Needed: a micro-servo horn that can pull two pushrods side by side from one end, for paired flaps, or a single rod at a chosen throw. Quantity is 200,000 a year, one per servo.

From the output axis: the two rods' holes lie at about 13 mm radius and 5 to 6 mm apart, symmetric about the arm. Single-rod holes run inward along the arm in 2 mm steps, down to about 5 mm. The wire is 0.9 mm.

The horn pushes onto a 20-tooth spline, 3.9 mm over tips, 3.5 mm at roots. A collar lies 2.7 mm below the spline's tip; a boss on the case lies 2.5 mm below it, at 5.75 mm radius. A 1.7 x 4 mm screw with a 3.0 mm head enters a pilot 3.9 mm deep.

The servo can put 0.124 N m into the horn, either way. No play at the spline, please, in dry or damp air.

Two rods at one end need a crosspiece, so I put round ears on the tip of an arm. Their holes lie 13.2 mm out and 2.8 mm to each side, or 5.6 mm apart. Each ear has a 2 mm radius, which leaves 1.5 mm round the hole. Five holes run along the arm from 13.2 to 5.2 mm.

The head needs width at the tip, so the arm barely tapers. At stall it carries 0.124 / 0.0132 = 9.4 N. Beside the hub that gives about 19 MPa in a section 4.8 x 1.3 mm, safe for damp PA6. Inside corners are rounded by 0.5 mm, so the ears and arm do not start a crack at the joint.

The socket is 0.03 mm under the spline and grips it. The plate lies at the hub's outer end, above the case's boss. One injection moulding, gated at the hub, makes the horn.

The part in CadQuery (millimetres):

```python
"""Tee horn, drawn upside down: its outer face lies on z = 0, and the spline socket opens upward at z = 3.4."""

import math
import cadquery as cq

DRAFT = 0.5  # degrees
SPLINE_D = 3.9
SPLINE_ROOT_D = 3.5
SPLINE_TEETH = 20
ARM_T, HUB_D, HUB_H = 1.3, 5.7, 3.4
HORN_BLEND = 0.5  # between arms, lobes and hub
SOCKET_H, SOCKET_PRESS, SOCKET_LEAD_IN = 2.3, 0.03, 0.5  # a horn is pushed onto the spline, and has no play
HORN_HOLE_D, HORN_HEAD_D, HORN_HEAD_H = 1.9, 3.4, 0.5  # seat of the horn screw
LINK_D, LINK_PITCH = 1, 2
TEE_REACH, TEE_ROOT_R, TEE_NECK_R, TEE_NOSE, TEE_EAR_Y, TEE_EAR_R = 13.2, 2.5, 2.1, 0.3, 2.8, 2


def polar(radius, angle):
    return radius * math.cos(math.radians(angle)), radius * math.sin(math.radians(angle))


def lean(depth):
    """How far a drafted face leans over a depth."""
    return depth * math.tan(math.radians(DRAFT))


def mouth(d, size, z):
    """The lead-in of a bore that opens upward at the height z."""
    return cq.Workplane(obj=cq.Solid.makeCone(d / 2 - size, d / 2 + size, 2 * size, pnt=cq.Vector(0, 0, z - 2 * size)))


def spline_outline(press):
    """The serration of the output shaft; with a press, that of a horn's socket."""
    step = 360 / SPLINE_TEETH
    corners = [(SPLINE_ROOT_D, -0.4), (SPLINE_D, -0.12), (SPLINE_D, 0.12), (SPLINE_ROOT_D, 0.4)]
    return [polar((d - press) / 2, (k + at) * step) for k in range(SPLINE_TEETH) for d, at in corners]


def arm(root_r, tip_r, reach):
    """A tapered arm with a round end."""
    slant = math.degrees(math.acos((root_r - tip_r) / reach))
    (x0, y0), (x1, y1) = polar(root_r, slant), polar(tip_r, slant)
    return (
        cq.Workplane("XY")
        .moveTo(x0, -y0)
        .lineTo(reach + x1, -y1)
        .threePointArc((reach + tip_r, 0), (reach + x1, y1))
        .lineTo(x0, y0)
        .close()
        .extrude(ARM_T)
    )


def link_row(reach, count):
    """Places of the linkage holes, from the tip inward."""
    return [(reach - k * LINK_PITCH, 0) for k in range(count)]


ears = [(TEE_REACH, TEE_EAR_Y), (TEE_REACH, -TEE_EAR_Y)]
plate = arm(TEE_ROOT_R, TEE_NECK_R, TEE_REACH + TEE_NOSE)
for x, y in ears:
    plate = plate.union(cq.Workplane("XY").center(x, y).circle(TEE_EAR_R).extrude(ARM_T))
plate = plate.union(cq.Workplane("XY").circle(HUB_D / 2).extrude(ARM_T))

# The plate with its inside corners rounded; they all lie behind the ears' outer ends.
plate = plate.edges("|Z").filter(lambda e: e.Center().x < TEE_REACH + 0.9 * TEE_EAR_R).fillet(HORN_BLEND)

# A hub with the spline socket and the screw's seat.
hub = cq.Solid.makeCone(
    HUB_D / 2, HUB_D / 2 - 2 * lean(HUB_H - ARM_T), HUB_H - ARM_T, pnt=cq.Vector(0, 0, ARM_T)
)
socket = cq.Workplane("XY", origin=(0, 0, HUB_H)).polyline(spline_outline(SOCKET_PRESS)).close().extrude(-SOCKET_H)
links = ears + link_row(TEE_REACH, 5)

result = (
    plate.union(cq.Workplane(obj=hub))
    .cut(socket)
    .cut(mouth(SPLINE_ROOT_D, SOCKET_LEAD_IN, HUB_H))
    .cut(cq.Workplane("XY").circle(HORN_HOLE_D / 2).extrude(HUB_H))
    .cut(cq.Workplane("XY").circle(HORN_HEAD_D / 2).extrude(HORN_HEAD_H))
    .cut(cq.Workplane("XY").pushPoints(links).circle(LINK_D / 2).extrude(ARM_T))
)
```
